Six small electrical units in a hood's front compartment need a common mount that can be wired on the bench and then fitted in one go. Positions are from its centre, right and back. Four pressure switches, 50 mm square, sit at 0 and 80 right, 31 in front and behind; each has screws 32 to either side. A timer sits 80 left and 31 back, with screws 29 to either side, and a buzzer 80 left and 31 in front, with screws 25 to either side. All use 4.2 × 9.5 mm tapping screws under 2 mm ears, and the units weigh 0.4 kg together. The floor below is 1.2 mm sheet with air passing under it, so the units' screws must not reach it; it has pilot holes for the same screws at 131 left, 30 back and 131 right, 30 in front. There is room for 296 × 116 mm.

The units' screws settle the shape. Under a 2 mm ear, a 9.5 mm screw reaches 7.5 mm below the mounting face. The tray therefore carries its top 16 mm above the floor, and the points stay 8.5 mm clear of it.

It is a hat section in 1.2 mm 304 stainless, laser cut with four bends. The top is 240 × 114 mm, and a 22 mm foot at each end brings the length to 284 mm.

The top has twelve 3.2 mm pilot holes for the units. Each foot has one 5.5 mm clearance hole, and the two lie on a diagonal. Two screws are enough for 0.4 kg, and both stand outside the units, where a screwdriver reaches them from above after the tray has been wired.

CAD program (CadQuery, mm):

```python
"""Switch tray."""

import cadquery as cq

LEFT, RIGHT = SIDES = -1, 1
T = 1.2
R = 1.5  # inside radius on the brake
PILOT = 3.2
CLEAR = 5.5
STANDOFF = 16
TRAY_W, TRAY_D = 240, 114  # pressure switch tray

# width of each unit's body and where the units stand
UNITS = {"Pressure switch": (50, [(x, y) for x in (0, 80) for y in (-31, 31)]),
         "Delay relay": (44, [(-80, 31)]),
         "Buzzer": (36, [(-80, -31)])}
EAR = 7  # from a unit's body to its screws

SCREWS = {"tray": [(s * (TRAY_W / 2 + 11), -s * 30) for s in SIDES],
          "tray units": [(x + s * (width / 2 + EAR), y)
                         for width, spots in UNITS.values() for x, y in spots for s in SIDES]}


def hat(width, depth):
    """A plate on two feet, its face on XY."""
    w, h = width / 2, -STANDOFF
    upper = [(w + 22, h + T), (w, h + T), (w, 0), (-w, 0), (-w, h + T), (-w - 22, h + T)]
    lower = [(-w - 22, h), (-w + T, h), (-w + T, -T), (w - T, -T), (w - T, h), (w + 22, h)]
    inside = cq.selectors.BoxSelector((-w - 1, -depth, h + T / 2), (w + 1, depth, -T / 2))
    bends = cq.selectors.BoxSelector((-w - 1, -depth, h - 1), (w + 1, depth, 1))
    return (
        cq.Workplane("XZ")
        .polyline(upper + lower).close()
        .extrude(depth / 2, both=True)
        .edges("|Y").edges(inside).fillet(R)
        .edges("|Y and (>Z or <Z)").edges(bends).fillet(R + T)
    )


tray = (
    hat(TRAY_W, TRAY_D)
    .copyWorkplane(cq.Workplane("XY"))
    .pushPoints(SCREWS["tray units"]).hole(PILOT)
    .copyWorkplane(cq.Workplane("XY"))
    .pushPoints(SCREWS["tray"]).hole(CLEAR)
)

result = tray
```
